A haul truck's canopy cantilevers forward from the top of the dump body's front wall. This piece is the bracket in the corner between them, in line with one rib under the canopy and one on the wall.

The datum is the corner where wall and canopy meet. The canopy's underside runs level and forward; its rib begins 1594 mm ahead and is 250 mm deep. The wall drops from the corner and leans 12.5° to the rear going down; its rib ends 865 mm down the slope and stands 250 mm out from the wall. With spilled rock on the canopy, the bracket passes 12.5 kN·m at the canopy rib and 30 kN·m at the wall rib. 300 pieces a year.

The moment grows from the canopy rib toward the wall, so the bracket should be deepest in the corner and match the ribs at its two ends. A flat plate does that. It is laser cut from 15 mm S355, with its upper edge welded to the canopy and its rear edge to the wall.

The ends are the weakest sections. Each is 250 mm deep, with a modulus of 15 x 250² / 6 = 156 000 mm³. That gives 80 MPa at the canopy rib and 192 MPa at the wall rib, without counting the plates they are welded to.

Between the ends the free edge is a hollow arc of 2600 mm radius. Against a sharp inside corner, the arc spreads about half of the turn from level to steep over its length. A kink of some 36° is left where it meets the wall rib, and the weld there should be ground smooth. There are no holes and no bends, so either face can point outward.

CAD program (CadQuery, mm):

```python
"""Inner haunch. x points forward and y up; the corner where wall and canopy meet lies at x = 5126, y = 7521."""

import math
import cadquery as cq

ROOT_GAP = 0.1  # between curved faces that are welded

RAIL_Y = 800
FLOOR_Z, FLOOR_SLOPE = 4750, 12.5
BODY = cq.Location((0, 0, FLOOR_Z), (0, 1, 0), FLOOR_SLOPE)
CANOPY_T = 5
STRAP_PITCH = 1220
STRAPS_U = [-2200 + k * STRAP_PITCH for k in range(5)]
CORNER_R, CORNER_LEG = 1275, 450
CORNER_U = STRAPS_U[-1] + CORNER_LEG
WALL_U = CORNER_U + CORNER_R
CANOPY_Z = 7550
CANOPY_R = 13800
RIB_Y = (RAIL_Y, 2200)
WALL_RIB = 250


def tilted(u, w):
    """x and z of a point of the body."""
    x, _, z = (BODY * cq.Location((u, 0, w))).toTuple()[0]
    return x, z


def wall_height(u, z):
    """The w at which the line u has the height z."""
    return (z - FLOOR_Z + u * math.sin(math.radians(FLOOR_SLOPE))) / math.cos(math.radians(FLOOR_SLOPE))


def under_canopy(y):
    return CANOPY_Z - CANOPY_R + math.sqrt((CANOPY_R - CANOPY_T) ** 2 - y * y) - ROOT_GAP


HAUNCH_W, HAUNCH_X, CANOPY_RIB_T = 2950, 6720, 15
HAUNCH_R = 2600


def rib_top(y):
    return under_canopy(y + CANOPY_RIB_T / 2)


y = RIB_Y[0]

top = rib_top(y)

# the hollow edge bulges into the plate
start = tilted(WALL_U + WALL_RIB, HAUNCH_W)
end = (HAUNCH_X, top - WALL_RIB)
dx, dy = end[0] - start[0], end[1] - start[1]
chord = math.hypot(dx, dy)
sagitta = HAUNCH_R - math.sqrt(HAUNCH_R**2 - (chord / 2) ** 2)
middle = (
    (start[0] + end[0]) / 2 - dy / chord * sagitta,
    (start[1] + end[1]) / 2 + dx / chord * sagitta,
)

result = (
    cq.Workplane("XY")
    .workplane(offset=-CANOPY_RIB_T / 2)
    .moveTo(*tilted(WALL_U, HAUNCH_W))
    .lineTo(*start)
    .threePointArc(middle, end)
    .lineTo(HAUNCH_X, top)
    .lineTo(*tilted(WALL_U, wall_height(WALL_U, top)))
    .close()
    .extrude(CANOPY_RIB_T)
)
```
